A carriage inside a 30 mm wide channel needs a body that joins guides, drive nut and a hanging lug. Take the Tr12 screw's axis as height zero and the lug's roller centre as length zero. Two ball carriages, 27 mm wide, present their faces at +7 mm, centred at 20.5 and 77.5 mm, each with four M3 threads at 15 x 20 mm. The nut is 20 long, 22 wide and 18 high, centred at 49. The channel's walls end at -32; the lug's top face lies at -42, and its roller runs at -158. The roller pushes along the channel with up to 520 N. A scale's bracket fixes near 90 mm. Four are needed yearly, for dry indoor use.

The roller's push tips the body with 520 × 0.158 = 82 N m. The ball carriages stand 57 mm apart, so one is pressed with 1.44 kN and the other pulled as hard, through its four M3 screws.

It is milled from 6061-T6. The neck is 29 mm wide, 0.5 mm clear of each channel wall; below the channel the foot widens to 34 mm for the lug.

- **Guides:** they sit between two lips 1.5 mm high and 27.15 mm apart. One lip aligns them, the other stays 0.15 mm clear.
- **Nut:** its pocket gives 0.2 mm at each side and 0.15 mm in length. The nut passes thrust but does not fight the rail.
- **Lug:** an M8 screw drops in through the nut's pocket, its head seated at -24 mm below the nut. Two 4 mm dowel holes at 20 and 68 mm place the lug, and two M4 threads help to hold it.

The M3 heads are sunk deep from below, leaving 17 mm under them.

The part in build123d (millimetres):

```python
"""Saddle. One lip lines the guide blocks up. The nut bears on its pocket's inner end and floats sideways, so only the rail guides."""

from build123d import *

CHANNEL_W = 30
CHANNEL_TOP = 18
SCREW_D = 12
GUIDE_H = 13
FLANK_ROOM = 0.15  # rail, guide blocks and nut each lie on one flank of their seat, and have this room at the other
RAIL_SEAT = CHANNEL_TOP + 2
BLOCK_X = (20.5, 77.5)
BLOCK_W = 27
BLOCK_HOLES = (15, 20)
HEAD_X = 90
HEAD_SCREW = 5
SADDLE_W, SADDLE_X, SADDLE_TOP, SADDLE_STEP, SADDLE_LOW, SADDLE_FOOT_X = 34, (2, 96), RAIL_SEAT - GUIDE_H, -33, -42, 81
SADDLE_NECK, SADDLE_LIP, SCREW_SLOT = CHANNEL_W - 1, 1.5, SCREW_D + 1
NUT_X, NUT_L, NUT_W, NUT_H, NUT_CORNER, NUT_FLOAT = sum(BLOCK_X) / 2, 20, 22, 18, 2.5, 0.2
LUG_SCREW_X, LUG_SCREW_Y = 57, 11
LUG_BOLT_X, LUG_BOLT_Z, LUG_DOWEL_X = 47, -24, (20, 68)
PITCH = {3: 0.5, 4: 0.7, 5: 0.8, 6: 1, 8: 1.25, 10: 1.5}
CLEAR = {3: 3.4, 4: 4.5, 5: 5.5, 6: 6.6, 8: 9}
SINK = {3: 6.2, 4: 8, 5: 9.5, 6: 11, 8: 14.5}
SLIP = 0.02
Z = Vector(0, 0, 1)
UP = (Align.CENTER, Align.CENTER, Align.MIN)
CUT = Mode.SUBTRACT


def block(xs, ys, zs, mode=Mode.ADD):
    with Locations((min(xs), min(ys), min(zs))):
        Box(abs(xs[1] - xs[0]), abs(ys[1] - ys[0]), abs(zs[1] - zs[0]), align=Align.MIN, mode=mode)


def pair(half, middle=0):
    return middle - half, middle + half


def pin(spots, way, d, length, mode=Mode.ADD):
    with Locations(*[Plane(spot, z_dir=way) for spot in spots]):
        Cylinder(d / 2, length, align=UP, mode=mode)


def lead_in(spots, way, d, size):
    with Locations(*[Plane(spot, z_dir=way) for spot in spots]):
        Cone(d / 2 + size, d / 2, size, align=UP, mode=CUT)


def bore(spots, way, d, depth, lead=0):
    pin(spots, way, d, depth, CUT)
    if lead:
        lead_in(spots, way, d, lead)


def tapped(spots, way, m, engaged):
    """A blind thread for a screw that enters by `engaged`, with room for the tap's lead."""
    bore(spots, way, m, engaged + 1.6 * PITCH[m])
    bore(spots, way, round(m - PITCH[m] + 0.01, 1), engaged + 3.4 * PITCH[m])


def counterbored(spots, way, m, depth, sunk=None):
    bore(spots, way, CLEAR[m], depth)
    bore(spots, way, SINK[m], sunk or m + 0.5)


BLOCK_SPOTS = [(x, y) for x in pair(BLOCK_HOLES[0] / 2) for y in pair(BLOCK_HOLES[1] / 2)]
BLOCK_GRIP = 17  # metal under the heads of the carriage screws

with BuildPart() as saddle:
    block(SADDLE_X, pair(SADDLE_NECK / 2), (SADDLE_STEP, SADDLE_TOP + SADDLE_LIP))
    block((SADDLE_X[0], SADDLE_FOOT_X), pair(SADDLE_W / 2), (SADDLE_LOW, SADDLE_STEP))
    block(SADDLE_X, (-BLOCK_W / 2 - FLANK_ROOM, BLOCK_W / 2), (SADDLE_TOP, RAIL_SEAT), CUT)
    block(SADDLE_X, pair(SCREW_SLOT / 2), (-SCREW_SLOT / 2, SADDLE_TOP), CUT)
    with BuildSketch(), Locations((NUT_X + FLANK_ROOM / 2, 0)):
        RectangleRounded(NUT_L + FLANK_ROOM, NUT_W + 2 * NUT_FLOAT, NUT_CORNER)
    extrude(amount=NUT_H / 2 + NUT_FLOAT, both=True, mode=CUT)
    counterbored([(b + x, y, SADDLE_LOW) for b in BLOCK_X for x, y in BLOCK_SPOTS], Z, 3, SADDLE_TOP - SADDLE_LOW, SADDLE_TOP - SADDLE_LOW - BLOCK_GRIP)
    counterbored([(LUG_BOLT_X, 0, 0)], -Z, 8, -SADDLE_LOW, -LUG_BOLT_Z)
    tapped([(LUG_SCREW_X, y, SADDLE_LOW) for y in pair(LUG_SCREW_Y)], Z, 4, 9)
    bore([(x, 0, SADDLE_LOW) for x in LUG_DOWEL_X], Z, 4 + SLIP, 10, 0.3)
    tapped([(HEAD_X, y, SADDLE_STEP) for y in pair(HEAD_SCREW)], Z, 4, 7.3)

result = saddle.part
```
